Each track of our radio-controlled mulcher is pushed out and drawn in by its own hydraulic cylinder. Both cylinders bear on this part in the middle of the hull.

Datum: the hull floor's top face, on the machine's centreline. The two cylinder pins are 20 mm thick, run fore and aft, and lie 65 mm up and 100 mm to the right and left. Two of these parts stand 26 mm apart, one on each side of the 25 mm wide cylinder eyes. A pin's head, 32 mm across, lies on the outer face. Each cylinder's 60 mm barrel starts 24 mm outboard of its pin and must stay free.

A cylinder pushes with 35 kN and pulls with 26.5 kN, at times alone; each part takes half. The place is wet and oily. We need 300 a year.

One plate for both cylinders is the short way for the load: when both push, their forces meet inside it and the floor feels little. I cut it by laser from 10 mm S355, which welds straight to the floor along its 244 mm foot.

One cylinder alone puts 17.5 kN on a plate, 65 mm up. In the foot that is 17,500 × 65 / (10 × 244² / 6) = 11 MPa. Under the pin it is 17,500 / (20 × 10) = 88 MPa.

The barrels set the width. The plate ends 22 mm outboard of each pin, 2 mm short of them. That leaves 11.8 mm of steel beside the hole, and a pull of 13.3 kN shears it with 13,300 / (2 × 11.8 × 10) = 56 MPa.

The holes are 20.4 mm, so that a pin passes two plates welded in separately. The top stands 28 mm above the pins, with 22 mm corners.

The model, in build123d:

```python
"""Widening anchor. z is measured from the ground: the hull floor's top face lies at z = 195."""

from math import acos, sin, tan
from build123d import *

CUT = Mode.SUBTRACT
CROSS = Plane.YZ
SIDES = (-1, 1)  # right, left
CUT_PLAY = 0.4
BEAM_Z = 260
WIDEN_BASE_Y = 100
LUG_T, LUG_R, EYE_R = 10, 28, 22
WIDEN_CYLINDER = dict(bore=50, rod=25, tube=60, pin=20, eye_w=25, neck=24, base=18, piston=32, gland=65, closed=375)
FLOOR_Z = 195


def path(points, closed=False):
    """Lines through (x, y) points; a third number rounds that corner."""
    spots, corners = [Vector(p[0], p[1]) for p in points], []
    for k, (point, spot) in enumerate(zip(points, spots)):
        if len(point) < 3:
            corners.append([spot])
            continue
        a, b = (spots[k - 1] - spot).normalized(), (spots[(k + 1) % len(spots)] - spot).normalized()
        half = acos(a.dot(b)) / 2
        reach = point[2] / tan(half)
        corners.append([spot + a * reach, spot + (a + b).normalized() * (point[2] / sin(half) - point[2]), spot + b * reach])
    edges = []
    for corner, following in zip(corners, corners[1:] + [corners[0] if closed else None]):
        if len(corner) == 3:
            edges.append(Edge.make_three_point_arc(*corner))
        if following:
            edges.append(Edge.make_line(corner[-1], following[0]))
    return Wire(edges)


def outline(points):
    area = sum(a[0] * b[1] - a[1] * b[0] for a, b in zip(points, [*points[1:], points[0]]))
    return Face(path(points if area > 0 else points[::-1], closed=True))


def holes(points, d):
    with Locations(*points):
        Circle(d / 2, mode=CUT)


half = WIDEN_BASE_Y + EYE_R
with BuildPart() as anchor:
    with BuildSketch(CROSS):
        add(outline([(-half, FLOOR_Z), (half, FLOOR_Z), (half, BEAM_Z + LUG_R, EYE_R), (-half, BEAM_Z + LUG_R, EYE_R)]))
        holes([(s * WIDEN_BASE_Y, BEAM_Z) for s in SIDES], WIDEN_CYLINDER["pin"] + CUT_PLAY)
    extrude(amount=LUG_T / 2, both=True)

result = anchor.part
```
